- Closes the lower front or rear edge of a self-driving cabinet, below its steel deck, and takes light knocks.
- Datum: cabinet centre and floor; x across, y towards this end, mm.
- Deck: underside at 415, edge at x ±357 and y 709, corner radius 145. The skirt should run flush with it.
- Three M5 screws come up from below at y 678, x 0 and ±150, and go on through the deck.
- Side skirts end at y 554 on both sides.
- Two steering heads hang under the deck at (±250, 585): flanges 132 across, down to 403. Below them, discs 210 across turn with their tops at 360.
- Weather, road splash, -10 to 45 °C; painted to match the body.
- 200 a year, with no money for a mould.

Without a mould, a U-shaped piece this size is best milled from thick ABS plate, which takes paint and does not rust.

It is 45 mm high, from the deck down to 370, so the turning discs pass 10 mm beneath. The outside follows the deck's edge. The inside is 652 wide and reaches y 668, with 100 mm corners. That leaves walls of 31 mm at the sides and 41 mm across the end, and about 5 mm to the steering flanges at the tightest point. The legs stop at y 556, a 2 mm gap from the side skirts.

A bevel, 38 high and 22 deep, runs round the lower outer edge, so an obstacle whose top lies 370 to 408 above the floor meets a slope; a lower one misses the skirt. Across the end it leaves 19 mm of flat underside, and the three screw heads sit on that. Their 5.5 mm holes run straight through the full height.

The model, in CadQuery:

```python
"""End skirt. Here its end of the cabinet lies towards -y, and z = 0 is its underside, 370 above the floor."""

import math
import cadquery as cq

SKIN_LOW = 425
HALF_W = 360
HALF_L = 712
CORNER_R = 148
SEAM_FLAT = 8
SEAM_Y = HALF_L - CORNER_R - SEAM_FLAT
END_LOW_SCREWS = [(x, 34 - HALF_L) for x in (-150, 0, 150)]
SKIRT_LOW = 370
BEVEL_W = 38
BEVEL_ANGLE = 30
TRIM_T = 3
SKIRT_W, SKIRT_L = HALF_W - TRIM_T, HALF_L - TRIM_T
BUMPER_IN_W, BUMPER_IN_L, BUMPER_IN_R = 326, 668, 100
DECK_T = 10
DECK_LOW = SKIN_LOW - DECK_T
CLEAR = {3: 3.4, 4: 4.5, 5: 5.5, 6: 6.6, 8: 9, 10: 11, 12: 13.5}


def oblong(w, h, radius):
    return cq.Sketch().rect(w, h).vertices().fillet(radius)


high = DECK_LOW - SKIRT_LOW
outer = oblong(2 * SKIRT_W, 2 * SKIRT_L, CORNER_R - TRIM_T)

# The upright rim, and the bevel that narrows from it down to the underside
rim = cq.Workplane("XY", origin=(0, 0, BEVEL_W)).placeSketch(outer).extrude(high - BEVEL_W)
bevel = (
    cq.Workplane("XY", origin=(0, 0, BEVEL_W))
    .workplane(invert=True)
    .placeSketch(outer)
    .extrude(BEVEL_W, taper=BEVEL_ANGLE)
)
opening = (
    cq.Workplane("XY")
    .placeSketch(oblong(2 * BUMPER_IN_W, 2 * BUMPER_IN_L, BUMPER_IN_R))
    .extrude(high)
)
beyond_seam = cq.Workplane("XY", origin=(0, -SEAM_Y, 0)).box(
    2 * HALF_W, 2 * HALF_L, high, centered=(True, False, False)
)
screws = cq.Workplane("XY").pushPoints(END_LOW_SCREWS).circle(CLEAR[5] / 2).extrude(high)

skirt = rim.union(bevel).cut(opening).cut(beyond_seam).cut(screws)

result = skirt
```
